Datum: screw axis and the end plate's outer face, seen from the belt side.
- Carries a servo motor beside a slide and encloses the belt.
- End plate: boss Ø45.96 x 8; M5 at ±22, ±20; Ø4 pin 44 left, 8 above, standing 7 out.
- Motor on the plate's side, axis 120 left, 2 above: 60 square, pilot 50, M4 on a 70 circle; slides 1.5 each way.
- A tapped plate inside, 57.6 high and 5 thick, holds the motor; two M5 clamp it 75.5 left, 17 below and 21 above.
- Pulleys Ø48, from 22.5 to 42.5 out.
- Socket M10 x 0.75: 66 left, 2 above. Leads: 34 left, 14 below. Key access: 36.5 left, 25.5 above.
- The machine's surface is 31 below.
- The motor is pulled outward with 130 N to tension the belt, 65 N in each strand; dust.
- 200 a year.

Bore, pin slot and motor slots must agree, so all the openings are cut from the motor face while the block is solid. The second set-up hollows it. Milling 6061-T6 needs no casting tool for 200 a year, though much of the block becomes chips.

The box is 195 x 65 x 53 and hangs 1 mm above the machine's surface. The front wall is 8 thick, matching the boss that centres it. The pin, in a slot 4.03 wide, stops the box turning on that boss.

The chamber is 58 high, so its walls guide the inner plate with 0.2 mm of play above and below. The motor opening and its six screw slots are 3 mm longer than wide, for the belt's tension.

The side and top walls are 4 mm and the bottom wall is 3 mm. Chamber corners of radius 11 leave metal for the cover's four M4 threads.

Dust could enter the box at two places. The key hole, Ø5.5, meets a notch in the end plate that is open at the top; a push-in plug closes it from inside and comes out for the key. A motor opening 58 wide, and so 61 long, would reach 0.5 mm past the motor's outer edge, and 2 mm with the motor fully in. The opening is therefore 52 wide and 55 long. The motor covers its outer end by 1 mm even when fully in, and the pilot keeps at least 1 mm all round.

The model, in CadQuery:

```python
"""Belt housing."""

import math
import cadquery as cq

AXIS_Z = 31  # height of the ball screw
LEAD_IN = 0.5
PITCH = {3: 0.5, 4: 0.7, 5: 0.8}  # coarse threads
CLEAR = {3: 3.4, 4: 4.5, 5: 5.5}
PILOT_PAST = 3  # a blind hole is drilled so much deeper than its thread
VOID_Y = 34
VOID_Z = 17
DOWEL_D = 4
DOWEL_SLOT_L = 5  # length of the slot for the end plate's pin
BOSS_D = 46
PLATE_FRAME_SCREW = (36.5, 56.5)  # y, z
HOUSING_Y, HOUSING_H, HOUSING_L, HOUSING_R = (-160, 35), 66, 53, 4
HOUSING_LOW = 1  # taken off the underside of housing and cover, so that they hang clear of the machine
COVER_INSET = 4.5
COVER_THREAD = 9.5
HOUSING_WALL, CAVITY_R, FRONT_T = 4, 11, 8
HOUSING_SCREW = (22, 20)  # from the screw's axis
HOUSING_DOWEL, HOUSING_DOWEL_PLAY = (-44, 8), 0.03  # from the screw's axis; it keeps the housing level on its pilot
MOTOR_AT = (-120, HOUSING_H / 2 - AXIS_Z)
MOTOR_OPENING, MOTOR_PCD, MOTOR_TRAVEL = 52, 70, 1.5  # travel each way; the motor covers the opening throughout
CLAMP_AT = (44.5, 19)  # from the motor's axis; these two screws keep the setting while a motor is changed
LEAD_VOID = (-VOID_Y, VOID_Z - AXIS_Z)
JACK_AT = (-66, MOTOR_AT[1])
JACK_D = 10


def pair(y, z, datum=0):
    """A place and its mirror image in the middle plane, with z counted from datum."""
    return [(-y, z - datum), (y, z - datum)]


def corners(a, b, centre=(0, 0)):
    return [(centre[0] + i * a, centre[1] + j * b) for i, j in ((-1, -1), (1, -1), (1, 1), (-1, 1))]


def on_circle(d, angles, centre=(0, 0)):
    return [(centre[0] + d / 2 * math.cos(math.radians(a)), centre[1] + d / 2 * math.sin(math.radians(a))) for a in angles]


PLATE_FRAME_SCREWS = pair(*PLATE_FRAME_SCREW, AXIS_Z)
HOUSING_SCREWS = corners(*HOUSING_SCREW)
HOUSING_W, HOUSING_TALL = HOUSING_Y[1] - HOUSING_Y[0], HOUSING_H - HOUSING_LOW
HOUSING_MID = (sum(HOUSING_Y) / 2, HOUSING_LOW + HOUSING_TALL / 2 - AXIS_Z)
CAVITY_MID = (HOUSING_MID[0], MOTOR_AT[1])
COVER_SCREWS = corners(HOUSING_W / 2 - COVER_INSET, HOUSING_TALL / 2 - COVER_INSET, HOUSING_MID)
MOTOR_SCREWS = on_circle(MOTOR_PCD, (45, 135, 225, 315), MOTOR_AT)
CLAMP_SCREWS = [(MOTOR_AT[0] + CLAMP_AT[0], MOTOR_AT[1] + side * CLAMP_AT[1]) for side in (-1, 1)]
ACCESS_HOLES = PLATE_FRAME_SCREWS[:1]  # with the cover off, a key reaches the bellows screw behind the belt housing; a push-in plug keeps dust out


housing = (
    cq.Workplane("XY", origin=(*HOUSING_MID, 0))
    .rect(HOUSING_W, HOUSING_TALL)
    .extrude(HOUSING_L)
    .edges("|Z")
    .fillet(HOUSING_R)
)
cavity = (  # room for the belt
    cq.Workplane("XY", origin=(*CAVITY_MID, FRONT_T))
    .rect(HOUSING_W - 2 * HOUSING_WALL, HOUSING_H - 2 * HOUSING_WALL)
    .extrude(HOUSING_L - FRONT_T)
    .edges("|Z")
    .fillet(CAVITY_R)
)
housing = housing.cut(cavity)

# pilot bore and dowel slot, both with a lead-in
housing = (
    housing.copyWorkplane(cq.Workplane("XY"))
    .circle(BOSS_D / 2)
    .cutBlind(FRONT_T)
    .pushPoints([HOUSING_DOWEL])
    .slot2D(DOWEL_SLOT_L, DOWEL_D + HOUSING_DOWEL_PLAY)
    .cutBlind(FRONT_T)
    .edges(
        cq.selectors.BoxSelector(
            (HOUSING_DOWEL[0] - DOWEL_SLOT_L, -BOSS_D / 2 - 1, -1),
            (BOSS_D / 2 + 1, BOSS_D / 2 + 1, 1),
            boundingbox=True,
        )
    )
    .chamfer(LEAD_IN)
)

housing = (
    housing.copyWorkplane(cq.Workplane("XY"))
    .pushPoints([*HOUSING_SCREWS, *ACCESS_HOLES, LEAD_VOID])
    .circle(CLEAR[5] / 2)
    .cutBlind(FRONT_T)
    .pushPoints([JACK_AT])
    .circle(JACK_D / 2)
    .cutBlind(FRONT_T)
)

# the motor slides in these to tension the belt
for places, wide in (([MOTOR_AT], MOTOR_OPENING), (MOTOR_SCREWS, CLEAR[4]), (CLAMP_SCREWS, CLEAR[5])):
    housing = (
        housing.copyWorkplane(cq.Workplane("XY"))
        .pushPoints(places)
        .slot2D(2 * MOTOR_TRAVEL + wide, wide)
        .cutBlind(FRONT_T)
    )

# blind tapped holes for the cover, each on its deeper pilot
housing = (
    housing.copyWorkplane(cq.Workplane("XY", origin=(0, 0, HOUSING_L)))
    .pushPoints(COVER_SCREWS)
    .circle(4 / 2)
    .cutBlind(-COVER_THREAD)
    .pushPoints(COVER_SCREWS)
    .circle((4 - PITCH[4]) / 2)
    .cutBlind(-(COVER_THREAD + PILOT_PAST))
)

result = housing
```
